A floating mower deck hangs on a roll spindle, which is welded into two cross plates standing one behind the other, 60 mm apart; this is the cross plate, and 8,000 are needed a year. It spans the 100 mm between two upright side plates and holds the spindle's 25 mm collar midway between them, and the front plate of the two carries up to 1.3 kN across the spindle when the deck is lifted. A fixed stop sleeve of 22 mm diameter passes through the front plate 30 mm to the left of the spindle's axis and must limit roll to ±8°, in rain and grass.

The plate is a beam of 100 mm span with its load in the middle: 1.3 kN gives 33 N m at most. I cut it from 6 mm S235 by laser, 46 mm high. Beside the 25.2 mm spindle hole the bending stress is then 18 MPa, so strength isn't what sets the size. The openings do.

The roll stop needs a curved slot, 24 mm wide on a 30 mm radius, whose ends meet the sleeve at ±8°. It leaves 5.4 mm of steel toward the spindle hole and nearly 8 mm above and below. The sleeve has 1 mm of room on each side. A slot of 22.3 mm would give it only 0.15 mm, less than welded parts hold between spindle and sleeve, so it would rub, and grit would jam the roll. At each end the sleeve runs on by that 1 mm, or 1.9°, before it touches, so the slot's arc spans only ±6.1°.

Only the front plate meets the sleeve. The rear one gets the same slot anyway, so both are one part and can't be swapped by mistake. The outline is a plain rectangle with square ends that butt against the side plates for welding. Zinc plating follows.

CAD program (FreeCAD, mm):

```python
"""Yoke web: the cross plate, laid flat on its rear face. The spindle's axis is z, and +y is up when it is fitted."""

import math
import FreeCAD as App
import Part
from FreeCAD import Vector

ROLL_RANGE = 8
ROLL_STOP_R = 30
BUFFER = (22, 16.1)
ROLL_PLAY = 1  # room for the stop sleeve on each side of its slot
SLOT_SWING = ROLL_RANGE - math.degrees(ROLL_PLAY / ROLL_STOP_R)  # the sleeve runs on by its play before it meets the slot's end
ARM_X, ARM_T = 50, 6
YOKE_WEB_H = 46
SPINDLE_STEPS = [(25, -82), (19.94, 0), (12.9, 81.8), (12, 84.5), (None, 103.5)]


def arc_slot(centre, radius, angle, swing, width):
    """The way that a stop of that width takes when it swings about centre."""
    def polar(r, a, along=0):
        t = math.radians(a)
        return centre + Vector(r * math.cos(t) - along * math.sin(t), r * math.sin(t) + along * math.cos(t), 0)

    inner, outer = radius - width / 2, radius + width / 2
    start, end = angle - swing, angle + swing
    arcs = [
        Part.Arc(polar(outer, start), polar(outer, angle), polar(outer, end)),
        Part.Arc(polar(outer, end), polar(radius, end, width / 2), polar(inner, end)),
        Part.Arc(polar(inner, end), polar(inner, angle), polar(inner, start)),
        Part.Arc(polar(inner, start), polar(radius, start, -width / 2), polar(outer, start)),
    ]
    return Part.Face(Part.Wire([arc.toShape() for arc in arcs]))


web = Part.makeBox(2 * ARM_X, YOKE_WEB_H, ARM_T, Vector(-ARM_X, -YOKE_WEB_H / 2, 0))
web = web.cut(Part.makeCylinder(SPINDLE_STEPS[0][0] / 2 + 0.1, ARM_T))
slot = arc_slot(Vector(0, 0, 0), ROLL_STOP_R, 180, SLOT_SWING, BUFFER[0] + 2 * ROLL_PLAY)
web = web.cut(slot.extrude(Vector(0, 0, ARM_T)))

result = web
Part.show(result)
```
